Please draw the hand of a small white toy robot: a half-closed fist with the palm to the rear, simple enough to read at arm's length.

It is held only by a brass wrist peg. The peg's knurled shank is 3 mm in diameter and 5 mm long, and stands out from a 9 mm round collar. The hand pushes on up to the collar.

The arm swings past the robot's shin, which lies 9.3 mm to the side of the arm's middle plane. The hand must never touch it. Nothing limits it downward or to the front.

A child may pull or bend it with 20 N. The same hand should fit both arms, so 60,000 a year are needed. It carries nothing.

The fist is a rounded block, 19 × 12 mm and 13 mm wide, on a short neck. It is symmetric about the arm's middle plane, so one mould serves both sides, and it passes the shin with 9.3 − 6.5 = 2.8 mm to spare.

The block is tilted by 30 degrees. That gives the look of curled fingers, and it puts two opposite corners on one level. The mould parts there, across the knuckles, and both halves draw along the neck without a slide. The neck starts 2.5 mm above the parting, where it lies wholly inside the block. Started at 3 mm, its lower end would jut 0.18 mm out of the block's front and hook the upper half.

White ABS is tough enough for a press fit. The neck is 7.2 mm across and bored 2.9 mm for the 3 mm knurl, which leaves 2.1 mm of wall round the shank. The bore is 5.4 mm deep, so the neck seats on the collar first. The press is 3 − 2.9 = 0.1 mm, and a moulded bore varies by about ±0.05 mm, which keeps a press of 0.05 to 0.15 mm. With a bore of 2.98 mm the press would be only 0.02 mm, so some hands would sit loose and come off in a child's grip.

A solid block would sink as it cools. The palm is therefore hollow with 2.4 mm walls, and a recess from below cores out the part under the neck. It is 13 − 2 × 2.4 = 8.2 mm wide and reaches up to 2.4 mm from the block's upper faces. With the draft, its side walls are 2.4 to 2.6 mm thick, and a 1.6 mm web parts it from the palm. A recess 4.6 mm wide that stopped 2.2 mm above the parting would leave (13 − 4.6) / 2 = 4.2 mm of wall on each side, and over 5 mm of solid ABS beside the bore above it, so the fist's sides would still sink there.

CAD program (OpenSCAD, mm):

```openscad
// Hand.
// A block of curled fingers on a neck, hollow on the palm's side: X to the palm, Z to the wrist, from the block's middle.

$fn = 96;

DRAFT = 1;
LEAD_IN = 0.3;
WRIST_SHANK_D = 3;
WRIST_SHANK_L = 5;
HAND_W = 13;
HAND_T = 12;
HAND_L = 19;
HAND_R = 1.2;
HAND_WALL = 2.4;
HAND_REACH = [5.6, 15.5];
HAND_NECK_D = 7.2;

eps = 0.01;
curl = -atan2(HAND_T - 2 * HAND_R, HAND_L - 2 * HAND_R);
half = HAND_W / 2;
end = HAND_REACH[1];

module rect(x0, x1, y0, y1, r = 0) {
    offset(r = r)
        translate([x0 + r, y0 + r])
            square([x1 - x0 - 2 * r, y1 - y0 - 2 * r]);
}

// A rectangle with rounded corners drawn from z0 to z1, narrowing by taper.
module prism(x0, x1, y0, y1, r, z0, z1, taper) {
    h = abs(z1 - z0);
    tip = r - h * tan(taper);
    hull()
        for (x = [x0 + r, x1 - r], y = [y0 + r, y1 - r])
            translate([x, y, min(z0, z1)])
                cylinder(h = h, r1 = z1 > z0 ? r : tip, r2 = z1 > z0 ? tip : r);
}

// A profile in the block's curled frame, drawn across the hand.
module across() {
    rotate([90, 0, 0])
        linear_extrude(2 * HAND_W, center = true)
            rotate(curl)
                children();
}

// The hand's width, narrowing up and down from the middle.
module drafted_width() {
    tip = half - HAND_L * tan(DRAFT);
    rotate([90, 0, 90])
        linear_extrude(2 * HAND_L, center = true)
            polygon([
                [-half, 0], [-tip, -HAND_L], [tip, -HAND_L],
                [half, 0], [tip, HAND_L], [-tip, HAND_L]
            ]);
}

module neck() {
    root = 2.5;  // starts inside the block, so that it does not hook the upper mould half
    translate([-HAND_REACH[0], 0, root])
        cylinder(h = end - root,
                 d1 = HAND_NECK_D + 2 * (end - root) * tan(DRAFT),
                 d2 = HAND_NECK_D);
}

module palm() {
    intersection() {
        prism(-1.4, 7.6, HAND_WALL - half, half - HAND_WALL, 1, HAND_T, -HAND_T, DRAFT);
        across()
            rect(-HAND_L, HAND_L / 2 - HAND_WALL, HAND_WALL - HAND_T / 2, 2 * HAND_T);
    }
}

// The recess under the neck follows the block's upper faces
module recess() {
    intersection() {
        prism(-8.6, -2.6, HAND_WALL - half, half - HAND_WALL, 0.8, -HAND_T, HAND_T, DRAFT);
        across()
            rect(HAND_WALL - HAND_L / 2, HAND_L, -2 * HAND_T, HAND_T / 2 - HAND_WALL, 0.5);
    }
}

module wrist_bore() {
    r = (WRIST_SHANK_D - 0.1) / 2;  // pressed on the wrist peg's knurl
    step = end - WRIST_SHANK_L - 0.4;
    bottom = 2.2;
    r_bottom = 2.4 / 2;
    translate([-HAND_REACH[0], 0, 0])
        rotate_extrude()
            polygon([
                [0, bottom],
                [r_bottom, bottom],
                [r_bottom + (step - bottom) * tan(DRAFT), step],
                [r, step],
                [r, end - LEAD_IN],
                [r + LEAD_IN, end],
                [r + LEAD_IN, end + eps],
                [0, end + eps]
            ]);
}

module hand() {
    difference() {
        union() {
            intersection() {
                drafted_width();
                across()
                    rect(-HAND_L / 2, HAND_L / 2, -HAND_T / 2, HAND_T / 2, HAND_R);
            }
            neck();
        }
        palm();
        recess();
        wrist_bore();
    }
}

hand();
```
